- Job: the white decorative front of a toy robot's chest. It covers the torso shell and frames a light ring.
- Datum: x from the robot's middle, y to its back, z from the floor, in mm.
- Chest surface to follow, as y at the middle / half-width: z 214: −24 / 38.5; z 242: −38 / 49; z 262: −41 / 53; z 292: −30 / 54. In plan it is a squarish oval.
- The shell has three sockets, 6 mm wide at their floors at y −18, at (±36, 259) and (0, 215). Each floor is 2 mm thick with a 2.9 mm hole, reached from inside.
- Light ring to leave free: corners (±6.5, 223), (±12.5, 243), (±26.5, 252), (±24.5, 283), with radii 5.5, 8, 14 and 22. This holds at y −28; from there the ring's sides lean in 1° toward the front.
- A microphone listens through a 2 mm hole at (35, 276).
- Room: z 207 to 296, x ±52.
- Load: knocks and pressing hands. Indoors; 100,000 a year.

The panel is a curved skin that must sit close on another curved skin, with no fastener showing. I mould it in white ABS. Its back follows the chest at 0.15 mm and its face stands 1.9 mm proud, so the wall is 1.75 mm in the middle and about 1.9 mm toward the sides.

Three 5.5 mm bosses reach back into the sockets and stand on their floors at y −18. Screws from inside pull them down, so the front stays clean. The 2.0 mm pilots suit a 2.6 mm tapping screw. They run about 17.6 mm deep in the upper two bosses, right to the wall, but only 7 mm in the lower one, where the chest is shallower. Upper pilots of 14 mm would stop about 3.6 mm short of the wall, and the solid root that they left, 5.9 mm across, would draw a sink mark into the white face. The wall's back slants there, so the program draws these pilots 19 mm deep and lets the wall end them. The face gets a fine matt texture to hide what the bosses still draw. The panel's edges and those of its decoration stay smooth, because they lean 1° or less and a texture would scuff there as the mould opens.

The keyhole opening is 0.1 mm larger all round than the outline given for the ring, and leans in with it. A 1.8 mm hole lies over the microphone's. Three petals round it, and a ring with a tail on each side lower down, stand another 0.6 mm proud as decoration. The outer edge leans 1° for the mould.

CAD program (FreeCAD, mm):

```python
"""Chest panel."""

import math
import FreeCAD as App
import Part
from FreeCAD import Vector


def tan(degrees):
    return math.tan(math.radians(degrees))


RIB_DRAFT = 0.6
END_DRAFT = 1.0
PILOT, BOSS = 2.0, 5.5
TORSO = [(207, -37, 37, -20, 22, 4, 3.4), (214, -38.5, 38.5, -24, 25, 4, 3.4), (225, -44, 44, -31.5, 29, 4, 3.2),
         (242, -49, 49, -38, 33, 4, 3), (262, -53, 53, -41, 34, 4, 3), (279, -54, 54, -37.5, 33.5, 4, 3),
         (292, -54, 54, -30, 31, 3.8, 3), (306, -53, 53, -27, 30, 3, 2.8)]
TORSO_TOP = (15, 2, 2.6)
PANEL = [(-28, 208.5, 3), (28, 208.5, 3), (35.5, 220, 10), (49, 268, 40), (48.5, 292, 9), (-48.5, 292, 9), (-49, 268, 40), (-35.5, 220, 10)]
KEYHOLE = [(-6.5, 223, 5.5), (6.5, 223, 5.5), (12.5, 243, 8), (26.5, 252, 14), (24.5, 283, 22), (-24.5, 283, 22), (-26.5, 252, 14), (-12.5, 243, 8)]
PANEL_PROUD = 1.9
PAD_PROUD = 2.5
PANEL_RINGS, MICROPHONE = [(-27, 233), (27, 233)], (35, 276)
RING_TAIL = [(28.2, 229, 0), (31.2, 223, 8), (28.2, 214, 0), (29.4, 213.6, 0), (32.6, 223, 9), (29.4, 229.5, 0)]
PETAL = [(2.2, -0.8, 0.5), (5.5, -2, 3), (9, -0.5, 0.4), (9, 0.5, 0.4), (5.5, 2, 3), (2.2, 0.8, 0.5)]
PANEL_SCREWS, PANEL_SEAT = [(-36, 259), (36, 259), (0, 215)], 18
FRONT = App.Placement(Vector(0, 0, 0), App.Rotation(Vector(1, 0, 0), 90))       # across x, z; height -y
UPRIGHT = App.Placement(Vector(0, 0, 0), App.Rotation(Vector(1, 1, 1), -120))   # rows of z, x, y
FORWARD = Vector(0, -1, 0)


def inset(corners, by):
    """An outline of corners (u, v, radius), anticlockwise, moved inward."""
    out = []
    for a, b, c in zip(corners[-1:] + corners, corners, corners[1:] + corners):
        at = Vector(b[0], b[1], 0)
        p = (at - Vector(a[0], a[1], 0)).normalize()
        q = (Vector(c[0], c[1], 0) - at).normalize()
        moved = at + Vector(-p.y - q.y, p.x + q.x, 0) * (by / (1 + p.dot(q)))
        out.append((moved.x, moved.y, b[2] and max(b[2] - math.copysign(1, p.cross(q).z) * by, 0.2)))
    return out


def outline(corners, height=0):
    """The closed wire through corners (u, v, radius)."""
    ends, edges = [], []
    for a, b, c in zip(corners[-1:] + corners, corners, corners[1:] + corners):
        at = Vector(b[0], b[1], height)
        p = (Vector(a[0], a[1], height) - at).normalize()
        q = (Vector(c[0], c[1], height) - at).normalize()
        half = math.acos(p.dot(q)) / 2
        ends.append((at + p * (b[2] / math.tan(half)),
                     at + (p + q).normalize() * (b[2] / math.sin(half) - b[2]),
                     at + q * (b[2] / math.tan(half))))
    for corner, arc, following in zip(corners, ends, ends[1:] + ends):
        if corner[2]:
            edges.append(Part.Arc(*arc).toShape())
        edges.append(Part.LineSegment(arc[2], following[0]).toShape())
    return Part.Wire(edges)


def slab(place, corners, h0, h1, draft=1.0):
    """An outline, true to size at height h0, drawn to h1 while it leans in by the draft."""
    far = inset(corners, abs(h1 - h0) * tan(draft))
    solid = Part.makeLoft([outline(corners, h0), outline(far, h1)], True, True)
    solid.Placement = place
    return solid


def ring(at, d, bore, h0, h1, draft=1.0):
    """A tube, true to size at h0, whose wall thins toward h1."""
    lean = abs(h1 - h0) * tan(draft)
    base = Vector(at[0], -h0, at[1])
    outer = Part.makeCone(d / 2, d / 2 - lean, h1 - h0, base, FORWARD)
    return outer.cut(Part.makeCone(bore / 2, bore / 2 + lean, h1 - h0, base, FORWARD))


def boss(at, tip, depth=14, length=45):
    """A post for a tapping screw, with its pilot hole; it runs from its tip toward the front wall."""
    pilot, r = PILOT / 2, BOSS / 2
    base = Vector(at[0], -tip, at[1])
    post = Part.makeCone(r, r + length * tan(RIB_DRAFT), length, base, FORWARD)
    return post.cut(Part.makeCone(pilot, pilot - depth * tan(RIB_DRAFT), depth, base, FORWARD))


def evenly(rows, steps, count):
    """Rows at even distances along a chain of rows that lie the given steps apart."""
    total, i, passed, out = sum(steps), 0, 0.0, []
    for k in range(count):
        s = total * k / (count - 1)
        while i < len(steps) - 1 and passed + steps[i] <= s:
            passed += steps[i]
            i += 1
        t = (s - passed) / steps[i]
        out.append([a + (b - a) * t for a, b in zip(rows[i], rows[i + 1])])
    return out


def spline(points, start, end):
    """The cubic spline through points at parameters 0, 1, 2 ..., with the given derivatives at its ends."""
    n = len(points)
    poles = [points[0], points[0] + start * (1 / 3), *points[1:-1], points[-1] - end * (1 / 3), points[-1]]
    # each inner point is a weighted mean of three poles; the sweeps converge quickly
    for _ in range(40):
        for k in range(1, n - 1):
            before, after = 3 if k == 1 else 2, 3 if k == n - 2 else 2
            poles[k + 1] = (points[k] * 12 - poles[k] * before - poles[k + 2] * after) * (1 / (12 - before - after))
    curve = Part.BSplineCurve()
    curve.buildFromPolesMultsKnots(poles, [4] + [1] * (n - 2) + [4], [float(k) for k in range(n)], False, 3)
    return curve.toShape()


def section(x, y0, y1, z0, power, mid, slope):
    """The half outline across X at x: y0 to y1 wide at height mid, down to z0. power: 2 an ellipse, 6 nearly square. It leans in from mid by slope."""
    y, half, high = (y0 + y1) / 2, (y1 - y0) / 2, z0 - mid
    lean = min(slope * abs(high), 0.6 * half)
    fine = []
    for k in range(201):
        t = k * math.pi / 200
        rise = math.sin(t) ** (2 / power) if 0 < k < 200 else 0
        across = math.copysign(abs(math.cos(t)) ** (2 / power), math.cos(t))
        fine.append((y + (half - lean * rise) * across, mid + high * rise))
    steps = [math.dist(a, b) for a, b in zip(fine, fine[1:])]
    points = [Vector(x, *p) for p in evenly(fine, steps, 13)]
    start, end = [Vector(0, -lean, way * high).normalize() * (sum(steps) / 12) for way in (1, -1)]
    return Part.Wire([spline(points, start, end),
                      Part.LineSegment(Vector(x, y0, mid), Vector(x, y1, mid)).toShape()])


def through(rows, x):
    """The row at x, on curves that pass through the given rows and never overshoot them."""
    rates = [[(v - u) / (b[0] - a[0]) for u, v in zip(a, b)] for a, b in zip(rows, rows[1:])]
    slopes = [rates[0], *([2 * p * q / (p + q) if p * q > 0 else 0 for p, q in zip(a, b)] for a, b in zip(rates, rates[1:])), rates[-1]]
    k = min(max(sum(r[0] <= x for r in rows) - 1, 0), len(rows) - 2)
    h = rows[k + 1][0] - rows[k][0]
    t = (x - rows[k][0]) / h
    return [(1 + 2 * t) * (1 - t) ** 2 * a + t * (1 - t) ** 2 * h * p + t * t * (3 - 2 * t) * b + t * t * (t - 1) * h * q
            for a, b, p, q in zip(rows[k], rows[k + 1], slopes[k], slopes[k + 1])]


def laid(rows, wall, mid, end, count):
    """Rows at even steps along the outline, moved inward by wall. The end (depth, fullness across, fullness in height) closes round; the start is cut square."""
    x0, x1 = rows[0][0] - abs(wall) / 2, rows[-1][0] - wall
    fine = []
    for k in range(241):
        x = x0 + (x1 - x0) * (1 - math.cos(math.pi * (0.012 + 0.976 * k / 240))) / 2
        row, before, after = through(rows, x), through(rows, x - 2), through(rows, x + 2)
        y0, y1, z0, z1 = (row[i] + wall * math.hypot(1, (after[i] - before[i]) / 4) * (1 if i % 2 else -1) for i in range(1, 5))
        fy = fz = 1
        left = x1 - x
        if left < end[0] - wall:
            fy, fz = ((1 - (1 - left / (end[0] - wall)) ** p) ** (1 / p) for p in end[1:])
        y = (y0 + y1) / 2
        if min(fy, fz) > 0.1:
            fine.append((x, y + (y0 - y) * fy, y + (y1 - y) * fy, mid + (z0 - mid) * fz, mid + (z1 - mid) * fz, *row[5:]))
    steps = [math.hypot(b[0] - a[0], max(abs(v - u) for u, v in zip(a[1:5], b[1:5]))) for a, b in zip(fine, fine[1:])]
    return evenly(fine, steps, count)


def trunk(wall, mid=0.9, draft=2.0, count=26):
    """The front half of the torso, a smooth solid through its rows, moved inward by wall."""
    rows = laid(TORSO, wall, mid, TORSO_TOP, count)
    first, last = rows[0][0], rows[-1][0]
    wires = []
    for k, r in enumerate(rows):
        a, b = rows[max(k - 1, 0)], rows[min(k + 1, len(rows) - 1)]
        steep = min(math.hypot(1, max(abs(b[1] - a[1]), abs(b[2] - a[2])) / (b[0] - a[0])), 4)
        wire = section(r[0], r[1], r[2], r[3], r[6], mid, tan(draft) * steep)
        angle = -END_DRAFT * (first + last - 2 * r[0]) / (last - first)
        fan = App.Placement(Vector(0, 0, 0), App.Rotation(Vector(0, 1, 0), angle), Vector(r[0], 0, mid))
        wire.Placement = UPRIGHT * fan
        wires.append(wire)
    return Part.makeLoft(wires, True, False, False, 8)


panel = trunk(-PANEL_PROUD).common(slab(FRONT, PANEL, 6, 50, 1))  # fine matt texture on the face, smooth edges

# Pads that stand as high as a larger skin
ringed = ring(PANEL_RINGS[1], 10, 7.4, 25, 40, RIB_DRAFT).fuse(slab(FRONT, RING_TAIL, 15, 36, RIB_DRAFT)).removeSplitter()
petals = []
for k in range(3):
    place = App.Placement(Vector(MICROPHONE[0], MICROPHONE[1], 0), App.Rotation(Vector(0, 0, 1), 90 + 120 * k))
    petals.append(slab(FRONT * place, PETAL, 28, 42, RIB_DRAFT))
skin = trunk(-PAD_PROUD)
pads = [skin.common(shape) for shape in [ringed, ringed.mirror(Vector(0, 0, 0), Vector(1, 0, 0)), *petals]]
panel = panel.fuse(pads).removeSplitter()

# Takes out the room, but for the bosses that stand in it
bosses = [boss(at, PANEL_SEAT, depth=7 if at[0] == 0 else 19) for at in PANEL_SCREWS]
panel = panel.cut(trunk(-0.15).cut(bosses))  # the wall's back ends the upper pilots

keyhole = slab(FRONT, inset(KEYHOLE, -0.1), 28, 48, 1)
microphone = Part.makeCylinder(1.8 / 2, 20, Vector(MICROPHONE[0], -25, MICROPHONE[1]), FORWARD)
panel = panel.cut([keyhole, microphone])

result = panel
Part.show(result)
```
